The gripper on our sack robot needs a rigid vacuum chamber that lands on top of a 25 kg flour sack, 560 x 380 mm, lifts it at up to 1 g and swings it at up to 1.8 g sideways.

From the chamber's centre, these parts attach:
- underneath, a foam sealing ring, 265 mm inside and 310 mm outside, glued on;
- inside the opening, a 2 mm perforated disc, 263 mm across, held by four M5 screws on a 248.5 mm circle, to keep the sack out;
- on top, four posts on a 144 mm square, on M10 studs that enter 13.5 mm;
- on top in the middle, a hose tail with a G1 1/4 thread, 16 mm long;
- on top, 100 mm to one side, a vacuum switch with an M10 thread, 10 mm long.

It must be airtight apart from hose and switch. Edges shouldn't snag or cut paper sacks. 200 a year.

Swinging decides the vacuum: with an assumed friction of 0.5, and the sack still rising at 1 g, the 265 mm opening of 55,200 mm² needs (490 + 441 / 0.5) / 55,200 = 25 kPa. That takes little strength, so threads and sealing set the chamber's shape.

It is turned from a 6061-T6 disc, 325 mm across and 50 mm high. The flat rim runs from 267 to 313 mm, so the 310 mm foam ring is supported over all but its innermost 1 mm, where the opening is chamfered. A step 10 mm deep takes the perforated disc. Above it a 232 mm room, up to 24 mm deep, lets air reach every hole.

That leaves a 26 mm roof. The M10 holes for the posts are threaded 16 mm deep and end about 4 mm short of the room, so they can't leak. Only the hose and switch threads go through.

The outer edges are rounded, 6 mm below and 16 mm above, so they slide over paper. The thick roof costs weight: the cup is nearly 8 kg.

The part in build123d (millimetres):

```python
"""Suction cup."""

import math
from dataclasses import dataclass
from functools import cache
from build123d import *

LEAD_IN = 1
POST_PITCH = 144
CUP_D, CUP_H, CUP_MOUTH, CUP_ROOM = 325, 50, (265, 10), (232, 24)
CUP_PORT = 41.91
CUP_PORT_CORE = 39.5
PITCH = {3: 0.5, 4: 0.7, 5: 0.8, 6: 1, 8: 1.25, 10: 1.5, 12: 1.75, 16: 2, 20: 2.5, 24: 2}      # M24 is fine
UP = (Align.CENTER, Align.CENTER, Align.MIN)
FLIP = Rot(180, 0, 0)


def polar(length, angle):
    return Vector(length, 0).rotate(Axis.Z, angle)


def contour(*points):
    """A closed outline. A third number breaks that corner: a chamfer if positive, a radius if negative."""
    corners, edges = [], []
    for k, point in enumerate(points):
        here, size = Vector(*point[:2]), point[2] if len(point) > 2 else 0
        back, on = ((Vector(*points[(k + step) % len(points)][:2]) - here).normalized() for step in (-1, 1))
        half = math.radians(back.get_angle(on)) / 2
        leg = size if size >= 0 else -size / math.tan(half)
        corners.append((here + back * leg, here + on * leg, here + (back + on).normalized() * -size * (1 / math.sin(half) - 1), size))
    for (start, end, middle, size), following in zip(corners, corners[1:] + corners[:1]):
        if size:
            edges.append(Edge.make_line(start, end) if size > 0 else Edge.make_three_point_arc(start, middle, end))
        edges.append(Edge.make_line(end, following[0]))
    return Wire(edges)


def half_section(*points):
    """The half section of a turned shape about z, from points of radius and height."""
    return Plane.XZ * Face(contour(*points))


@dataclass(frozen=True)
class Holes:
    """A hole pattern; each place has z pointing out of the face."""
    places: list
    d: float
    depth: float
    kind: str = "through"      # through, reamed, dowel, tapped or tapped through
    sink: tuple = ()           # counterbore: diameter, depth; countersink: diameter alone
    way: float = 0             # how deep it is drilled, if it runs on as a passage

    @property
    def drill(self):
        return self.d - PITCH[self.d] if "tapped" in self.kind else self.d

    @property
    def drill_depth(self):
        return self.way or self.depth + {"tapped": 2.5 * PITCH.get(self.d, 0), "dowel": 1}.get(self.kind, 0)

    @property
    def cutter(self):
        r, core, floor = self.d / 2, self.drill / 2, -self.drill_depth
        top = [(0, 1), (r, 1)]
        if self.sink:
            wide = self.sink[0] / 2
            top = [(0, 1), (wide, 1), *([(wide, -self.sink[1]), (r, -self.sink[1])] if len(self.sink) > 1 else [(wide, 0), (r, r - wide)])]
        end = [(r, -self.depth), (0, -self.depth)]
        if self.kind in ("tapped", "dowel"):
            end = [*([(r, -self.depth), (core, -self.depth)] if core < r else []), (core, floor), (0, floor - 0.6 * core)]
        return Solid.revolve(half_section(*top, *end), 360, Axis.Z)

    def seats(self, place=Location(), lift=0):
        return [place * spot * Pos(0, 0, lift) for spot in self.places]

    def threads(self):
        return [{"male": False, "d": self.d, "pitch": PITCH[self.d], "from": tuple(p.position), "to": tuple((p * Pos(0, 0, -self.depth)).position)}
                for p in self.places]


def circle_of(count, d, face=Location(), start=None):
    start = 180 / count if start is None else start
    return [face * Pos(polar(d / 2, start + 360 * k / count)) for k in range(count)]


def grid_of(dx, dy, face=Location()):
    return [face * Pos(sx * dx / 2, sy * dy / 2) for sx, sy in ((1, 1), (-1, 1), (-1, -1), (1, -1))]


def top(z):
    return Pos(0, 0, z)


def under(z):
    return Pos(0, 0, z) * FLIP


def cut(shape, *places):
    with Locations(*places or [Location()]):
        add(shape, mode=Mode.SUBTRACT)


def drill(*patterns):
    for holes in patterns:
        cut(holes.cutter, *holes.places)


CUP_HOLES = Holes(grid_of(POST_PITCH, POST_PITCH, top(CUP_H)), 10, 16, "tapped")
GRID_HOLES = Holes(circle_of(4, (CUP_MOUTH[0] + CUP_ROOM[0]) / 2, under(CUP_MOUTH[1]), 0), 5, 12, "tapped")
SWITCH_HOLE = Holes([Pos(100, 0, CUP_H)], 10, CUP_H - CUP_ROOM[1], "tapped through")


@cache
def cup_blank():
    port = CUP_PORT_CORE / 2
    with BuildPart() as p:
        revolve(half_section((CUP_MOUTH[0] / 2, 0, LEAD_IN), (CUP_D / 2, 0, -6), (CUP_D / 2, CUP_H, -16), (port, CUP_H, 1.5), (port, CUP_ROOM[1]),
                             (CUP_ROOM[0] / 2, CUP_ROOM[1], -4), (CUP_ROOM[0] / 2, CUP_MOUTH[1]), (CUP_MOUTH[0] / 2, CUP_MOUTH[1])), Axis.Z)
    return p.part


with BuildPart() as p:
    add(cup_blank())
    Cylinder(CUP_PORT / 2, CUP_H, align=UP, mode=Mode.SUBTRACT)
    drill(CUP_HOLES, GRID_HOLES, SWITCH_HOLE)

result = p.part
```
